A small shaft swings a drip shield through 60°, and the controller must find one end of that swing. A slotted optical sensor stands below the shaft. The piece wanted here turns with the shaft and interrupts the sensor's beam.

Origin: the middle of the shaft's lower end face; z is up.

- The shaft is 8 mm in diameter, with an M3 thread in that end.
- The sensor's slot is centred 25 mm from the axis and is 5 mm wide, measured along the radius. It is open at the top, at z = -15 mm, and its floor is at z = -24 mm. Its arms are 7 mm long in the direction of swing.
- The blade must reach at least 5 mm into the slot and touch nothing.
- Its angle is set once, at assembly.
- Speed 90°/s, no load, a place that occasional splashes may reach.
- One per machine, 500 machines a year.

Nothing loads this piece, so it can be a bent strip: 0.8 mm stainless 304, laser-cut, with one bend. Stainless needs no coating against splashes.

The strip is 9 mm wide. It lies flat against the shaft's end, runs out to 25 mm and turns down to z = -21 mm. That puts the blade 6 mm into the slot and 3 mm above its floor.

A flat blade on a circular path needs some width in the slot: its outer corners reach 25.8 mm from the axis, while the slot's outer side is at 27.5 mm. So 1.7 mm remains there and 1.8 mm on the inner side.

One 3.4 mm hole takes an M3 screw into the shaft. With a single screw the vane can be turned to its angle and then clamped, and no second feature has to be cut into the shaft.

The part in CadQuery (millimetres):

```python
"""Shield vane."""

import cadquery as cq

FLAG_T = 0.8
VANE_R = 25
VANE_DROP = 21
CLEAR = {2.5: 2.9, 3: 3.4, 4: 4.5, 5: 5.5, 6: 6.6}

INNER = VANE_R - FLAG_T / 2
OUTER = VANE_R + FLAG_T / 2

vane = (
    cq.Workplane("XZ")
    .polyline([
        (-6, 0),
        (OUTER, 0),
        (OUTER, -VANE_DROP),
        (INNER, -VANE_DROP),
        (INNER, -FLAG_T),
        (-6, -FLAG_T),
    ])
    .close()
    .extrude(4.5, both=True)
    # the bend, with inside radius FLAG_T
    .edges(cq.selectors.NearestToPointSelector((INNER, 0, -FLAG_T)))
    .fillet(FLAG_T)
    .edges(cq.selectors.NearestToPointSelector((OUTER, 0, 0)))
    .fillet(2 * FLAG_T)
    .faces(">Z")
    .workplane(origin=(0, 0, 0))
    .hole(CLEAR[3], FLAG_T)
)

result = vane
```
